This block ties both ends of a 15 mm wide HTD 3M belt to a carriage that slides along a channel, against a pull of 205 N; 900 are needed a year. With y along the travel from the carriage's middle, x across from the middle of the belt loop and z from the channel's back, the carriage's underside is at z = 36 with two M4 screws at x = 4.2, y = ±6, the floor is at z = 6, and the belt lies at z = 14 to 29 with the roots of its teeth at x = 9.2, covered by a separate plate on M3 screws at y = -11.5 and 12.5, z = 11 and 32. A 1 mm sensor flag on M3 screws at y = ±6, z = 16 must run within x = ±3, and at the ends of travel a sensor and a pulley leave only y = -22 to 17.5 free.

Friction alone would need a heavy clamp, so I hold the belt by its teeth. Twelve grooves at 3 mm pitch, 2 mm wide and 1.3 mm deep, take six teeth of each end: 205 / 6 = 34 N a tooth. The cover plate only has to keep them in.

The block is 37 mm long and set 2.5 mm off the carriage's middle, from y = -21 to 16, because the free room is lopsided too. It is 10 mm thick, which puts the back face at x = -0.8, so a flag screwed straight onto it runs in the sensor's slot. It hangs from z = 36 to 7, 1 mm over the floor.

The clamp screws pass above and below the belt, each centred between two grooves. Two M4 threads, 12 mm deep, hold the block from above.

6061 flat bar is sawn and drilled in a jig. The grooves run the full height, so a ball-nosed cutter makes them in straight passes.

The part in CadQuery (millimetres):

```python
"""Belt anchor. Here x counts from the block's middle, which lies at the brief's x = 4.2; y and z are the brief's."""

import cadquery as cq


def pair(span, middle=0):
    return middle - span / 2, middle + span / 2


BELT_PITCH = 3
BELT_W = 15
BELT_Z = 14
ANCHOR_W = 10
ANCHOR_L = 37
ANCHOR_Z = 7
ANCHOR_TOP = 36
ANCHOR_Y = -2.5
TOOTH_W, TOOTH_H, HELD_TEETH = 2, 1.3, 6  # gaps for HTD 3M teeth, so many for each end of the belt
ANCHOR_TEETH = [ANCHOR_Y + BELT_PITCH * (k + 0.5) for k in range(-HELD_TEETH, HELD_TEETH)]
ANCHOR_YS = pair(12)
FLAG_Z = 16
CLAMP_SCREWS = [(ANCHOR_Y + BELT_PITCH * k, z) for k in (-3, 5) for z in pair(21, BELT_Z + BELT_W / 2)]  # each on a land between two gaps


def make_belt_anchor():
    return (
        cq.Workplane("XY", origin=(0, ANCHOR_Y, ANCHOR_Z))
        .box(ANCHOR_W, ANCHOR_L, ANCHOR_TOP - ANCHOR_Z, centered=(True, True, False))
        .faces(">Z").workplane(origin=(0, 0, ANCHOR_TOP))
        .pushPoints([(0, y) for y in ANCHOR_YS])
        .hole(4, 12)
        .faces(">X").workplane(origin=(ANCHOR_W / 2, 0, 0))
        .pushPoints(CLAMP_SCREWS + [(y, FLAG_Z) for y in ANCHOR_YS])
        .hole(3, ANCHOR_W)
        .faces(">Z").workplane(origin=(0, 0, ANCHOR_TOP))
        .pushPoints([(ANCHOR_W / 2, y) for y in ANCHOR_TEETH])
        .slot2D(2 * TOOTH_H, TOOTH_W)
        .cutBlind(ANCHOR_Z - ANCHOR_TOP)
    )


result = make_belt_anchor()
```
